- A pin for two places in a floor-cleaning robot, so that the line stocks one size.
- Caster: it carries a nylon roller with a 2.15 mm bore and a 14 mm long hub, between two acetal cheeks. The cheeks are 14.9 mm apart inside and 19.7 mm over their outer faces, with 1.96 mm holes.
- Dust bin's lid, two places: it passes an ear 8 mm wide with a 2.15 mm hole, between two knuckles of the lid with 1.96 mm holes. The stack is 20 mm long, and the knuckles are 5 mm round.
- It must stay put in the 1.96 mm holes while roller or ear turns on it.
- Worst load: 30 N, the whole robot coming down on its caster.
- Dust, hair and damp floors; nobody oils it.
- 300,000 a year.

The holes settle the diameter: at 2.0 mm the pin grips by 0.04 mm in the 1.96 mm holes and runs free by 0.15 mm in the others. The length of 20 mm fills the lid's hinge from end to end and passes through both cheeks of the caster.

With 30 N spread along the roller's hub, bending is 30 × 14.9 / 8 = 56 N mm. Divided by 0.785 mm³ that is 71 MPa, well within stainless steel 304, which also stands damp floors without plating.

Cold heading suits 300,000 a year: wire is cut and one end upset, with hardly any waste. The head is 2.6 mm across and 0.8 mm high, enough to stop the pin as it is pressed in, and it stays within the 5 mm knuckle. A knurl rolled under the head adds grip. The far end tapers to 1.6 mm over 0.4 mm, to find the next hole.

The part in CadQuery (millimetres):

```python
"""Pivot pin."""

import cadquery as cq

PIN = 2
PIVOT_PIN_L, PIVOT_PIN_HEAD = 20, 2.6

PIVOT_PIN_PROFILE = [(0, -PIVOT_PIN_L), (0.8, -PIVOT_PIN_L), (PIN / 2, 0.4 - PIVOT_PIN_L), (PIN / 2, 0), (PIVOT_PIN_HEAD / 2, 0), (PIVOT_PIN_HEAD / 2, 0.8), (0, 0.8)]


def make_pivot_pin():
    """The knurl under its head is not drawn. One pin carries the caster's roller, two the bin's lid."""
    return cq.Workplane("XZ").polyline(PIVOT_PIN_PROFILE).close().revolve(360, (0, 0, 0), (0, 1, 0))


result = make_pivot_pin()
```
